On the hatch lid of an unmanned boat, one housing holds the camera and two range sensors, and shelters a vent. Datum: the lead socket on the lid's flat top; x forward, y to port, in mm.
- Lid: four M4 screws from below, at x -30 and 16, y ±50. The socket is 26 across; leads run from it to all three units.
- Camera: 110 base, 260 g, centre at (22, 0, 30.5), tipped forward by 32 degrees; three M4 on a 60 circle, screwed from behind, with its lead in the middle.
- Sensors: M20 x 1.5, looking forward, at y ±80 and 28 up, with a nut on each side of the wall. Each reaches 30 back.
- Hull vent at (-18, 76), 16 across flats and 6 high: keep spray off, let air in and water out.
- Sun, rain, knocks.
- 150 a year.

A tilted seat, two upright sensor walls and screw posts all have to be in one thin shell. Moulding that would need side cores, so at this number I print it in PA12 and paint it against the sun.

Two arched lobes, 202 mm across together, hold the sensors. Between them the camera's seat slopes at 32 degrees and runs up into a hump behind, which gives the upper screw and the leads room. Walls are 2 mm, but the front is 4 mm, where the sensors' nuts clamp; its holes are 20.5 mm.

Four posts of 11 mm stand inside and take threaded inserts from below, so no screw shows or leaks on top. The camera's seat has three 4.5 mm holes and a 16 mm one for its lead.

The vent lies under the port lobe, out of the spray. A notch 6 mm wide and 1 mm high in each lobe's aft foot lets air in and water out, on the side away from the bow wave.

CAD program (CadQuery, mm):

```python
"""Bridge, in the boat's frame: x forward from the transom, y to port, z up from the keel.

The brief's datum, the lead socket on the lid's top, lies at (748, 0, 287) here.
"""

import math
import cadquery as cq

SIDES = (1, -1)  # port, starboard
CLEAR = {3: 3.4, 4: 4.5, 5: 5.5, 6: 6.6}  # ISO 273 medium
HATCH_TOP = 287
BRIDGE_AFT, BRIDGE_FORE, BRIDGE_WIDTH, BRIDGE_HEIGHT, BRIDGE_RAKE, BRIDGE_R, BRIDGE_WALL, BRIDGE_FRONT = 702, 777, 202, 48, 14, 18, 2, 4
LOBE_INNER, HUMP_FOOT, HUMP_CREST, HUMP_RISE, PLINTH_D, PLINTH_HEIGHT = 59, 80, 45, 13, 108, 1.5
BRIDGE_SCREWS = [(x, side * 50) for x in (718, 764) for side in SIDES]
BRIDGE_WEEP = (6, 1)  # a notch in the aft foot of each lobe lets air in and water out
CAMERA_X = 770
CAMERA_Z = 317.5
CAMERA_TILT = 32
CAMERA_D = 110
CAMERA_SCREWS = [(30 * math.cos(math.radians(a)), 30 * math.sin(math.radians(a))) for a in (60, 180, 300)]
HORN_Y = 80
HORN_Z = 315
HORN_THREAD = 20


def sin(degrees):
    return math.sin(math.radians(degrees))


def cos(degrees):
    return math.cos(math.radians(degrees))


CAMERA_PLACE = cq.Plane(
    origin=(CAMERA_X, 0, CAMERA_Z),
    xDir=(cos(CAMERA_TILT), 0, -sin(CAMERA_TILT)),
    normal=(sin(CAMERA_TILT), 0, cos(CAMERA_TILT)),
)


def bridge_body(wall):
    """Two arched lobes for the sensors, and between them the sloping seat of the camera, which runs up into a hump."""
    half, foot, top = BRIDGE_WIDTH / 2 - wall, HATCH_TOP - wall, HATCH_TOP + BRIDGE_HEIGHT - wall
    front, inner, radius = BRIDGE_FORE - (BRIDGE_FRONT if wall else 0), LOBE_INNER + wall, BRIDGE_R - wall
    crest = top + HUMP_RISE

    above_seat = cq.Workplane(CAMERA_PLACE).workplane(offset=-2 - wall).rect(400, 400).extrude(150)
    body = (
        cq.Workplane("YZ", origin=(front, 0, 0))
        .polyline([(HUMP_FOOT, foot), (HUMP_FOOT, top), (HUMP_CREST, crest), (-HUMP_CREST, crest), (-HUMP_FOOT, top), (-HUMP_FOOT, foot)])
        .close()
        .extrude(-90)
        .cut(above_seat)
    )
    for side in SIDES:
        lobe = (
            cq.Workplane("XY")
            .box(90, half - inner, top - foot, centered=(False, True, False))
            .edges(">Z and |X")
            .fillet(radius)
            .translate((front - 90, side * (inner + half) / 2, foot))
        )
        body = body.union(lobe)
    seat = cq.Workplane(CAMERA_PLACE).workplane(offset=-wall).circle(CAMERA_D / 2 - 1 - wall).extrude(-75)

    def aft(z):
        """Where the raked aft face stands at height z."""
        return BRIDGE_AFT + (wall + (z - HATCH_TOP) * sin(BRIDGE_RAKE)) / cos(BRIDGE_RAKE)

    side_view = (
        cq.Workplane("XZ")
        .polyline([(aft(foot), foot), (900, foot), (900, 400), (aft(400), 400)])
        .close()
        .extrude(150, both=True)
    )
    return body.union(seat).intersect(side_view)


hatch = cq.Workplane("XY", origin=(0, 0, HATCH_TOP))
posts = hatch.pushPoints(BRIDGE_SCREWS).circle(5.5).extrude(BRIDGE_HEIGHT + 20)
room = bridge_body(BRIDGE_WALL).cut(posts)
plinth = cq.Workplane("XY", origin=(CAMERA_X, 0, HATCH_TOP)).circle(PLINTH_D / 2).extrude(PLINTH_HEIGHT)

screw_holes = cq.Workplane("XY", origin=(0, 0, HATCH_TOP)).pushPoints(BRIDGE_SCREWS).circle(2.5).extrude(8)
camera_holes = (
    cq.Workplane(CAMERA_PLACE)
    .circle(16 / 2)
    .pushPoints(CAMERA_SCREWS)
    .circle(CLEAR[4] / 2)
    .extrude(-(BRIDGE_WALL + 0.5))
)
horn_holes = (
    cq.Workplane("YZ", origin=(BRIDGE_FORE, 0, 0))
    .pushPoints([(side * HORN_Y, HORN_Z) for side in SIDES])
    .circle(HORN_THREAD / 2 + 0.25)
    .extrude(-(BRIDGE_FRONT + 0.5))
)
weeps = (
    cq.Workplane("XY", origin=(BRIDGE_AFT, 0, HATCH_TOP))
    .pushPoints([(0, side * HORN_Y) for side in SIDES])
    .box(4 * BRIDGE_WALL, *BRIDGE_WEEP, centered=(True, True, False))
)

result = (
    bridge_body(0)
    .union(plinth)
    .cut(room)
    .cut(screw_holes)
    .cut(camera_holes)
    .cut(horn_holes)
    .cut(weeps)
)
```
